- The part carries a scanning lidar and forms the visible floor of its viewing slot, across the front of a robot. Fingers can reach its front edge.
- Positions are forward and sideways from the robot's vertical axis.
- It rests on four M4 pillars at 68 / ±148 and 146 / ±55 mm.
- Lidar: centre at 190 / 0. Its 50 mm square body hangs below, with M3 threads on a 40 mm square. Its 44 mm drum looks out above.
- A dark wall stands on top, on four tabs 20 × 2.66 mm at 123 / ±95.8 and 59 / ±171.3, running 49.7° to the fore-and-aft line.
- The cover's inside is 232.7 mm from the axis. Cables rise behind 136 mm forward, within 50 mm of the middle.
- Load: a hand pressing 50 N on the front edge.
- 150 a year; wiped with disinfectant.

Everything here lies in one plane, so a flat plate will do. Its outline is a crescent of 232 mm radius, which follows the cover closely and closes the slot's floor. The back edge stays 138 mm forward at the middle, clear of the cables, and runs a little behind the dark wall so that no gap shows.

A 50 N hand on the front edge is 86 mm ahead of the front pillars, so 4.3 N m. Even if only the 110 mm between those pillars works, 3.04 mm sheet sees 25 MPa.

The lidar's drum passes a 45 mm hole, and four 3.4 mm holes take its screws. The tab slots are 20.4 × 3.1 mm, which locates the wall without fasteners.

The sheet is laser-cut. The outline is then chamfered 0.4 mm on both faces, because hands meet it, and powder coated white like the covers.

CAD program (build123d, mm):

```python
"""Lidar shelf. The robot's vertical axis is z and its front lies toward -x, so places forward are negative; the underside is at z = 0."""

import math
from functools import cache
from build123d import *

SHELF_SHEET = 3.04
EDGE_BREAK = 0.4  # on cut edges that a hand meets
BASE_R = 250
SHELF_R = 232
SLOT_NOSE = (-155, 58)
SLOT_TIP = (-27, 209)
SLOT_TAB = 20
SHELF_LIP = 15
LIDAR_X, LIDAR_D, LIDAR_SCREW = -190, 44, 20
HIGH = (Align.CENTER, Align.CENTER, Align.MAX)
CLEAR = {3: 3.4, 4: 4.5, 5: 5.5, 6: 6.6, 10: 11}
UP = (0, 0, 1)


def both(points):
    """Points on the left and on the right."""
    return [(x, side * y) for x, y in points for side in (-1, 1)]


def bore(d, depth, above=0):
    """A plain hole, down from each active place."""
    with Locations((0, 0, above)):
        Cylinder(d / 2, depth + above, align=HIGH, mode=Mode.SUBTRACT)


def holes_at(points, d, top):
    """Holes right through a plate that stands on z = 0."""
    with Locations(*[(x, y, top) for x, y in points]):
        bore(d, top)


SHELF_PILLARS = both([(-68, 148), (-146, 55)])
SLOT_WING = Vector(SLOT_TIP) - Vector(SLOT_NOSE)
SLOT_TABS = [Pos(x, y) * Rot(0, 0, math.copysign(math.degrees(math.atan2(SLOT_WING.Y, SLOT_WING.X)), y))
             for f in (0.25, 0.75) for x, y in both([tuple(Vector(SLOT_NOSE) + SLOT_WING * f)[:2]])]
LIDAR_SCREWS = both([(LIDAR_X + side * LIDAR_SCREW, LIDAR_SCREW) for side in (-1, 1)])


def slot_plate(radius):
    """Floor of the lidar's slot: a crescent that reaches behind the wall."""
    with BuildSketch() as outline:
        Circle(radius)
        behind = [(SLOT_NOSE[0] + SHELF_LIP + 2, SLOT_NOSE[1] - 8), (SLOT_TIP[0] + SHELF_LIP, SLOT_TIP[1] - 7), (SLOT_TIP[0] + SHELF_LIP, BASE_R), (BASE_R, BASE_R)]
        Polygon(*[(x, -y) for x, y in behind], *behind[::-1], align=None, mode=Mode.SUBTRACT)
        with Locations(*SLOT_TABS):
            Rectangle(SLOT_TAB + 0.4, 3.1, mode=Mode.SUBTRACT)
        with Locations(*SHELF_PILLARS):
            Circle(CLEAR[4] / 2, mode=Mode.SUBTRACT)
    return outline.sketch


@cache
def make_lidar_shelf():
    with BuildPart() as shelf:
        extrude(slot_plate(SHELF_R), SHELF_SHEET, dir=UP)
        chamfer([e for face in shelf.faces().filter_by(Plane.XY) for e in face.outer_wire().edges()], EDGE_BREAK)
        holes_at([(LIDAR_X, 0)], LIDAR_D + 1, SHELF_SHEET)
        holes_at(LIDAR_SCREWS, CLEAR[3], SHELF_SHEET)
    return shelf.part


result = make_lidar_shelf()
```
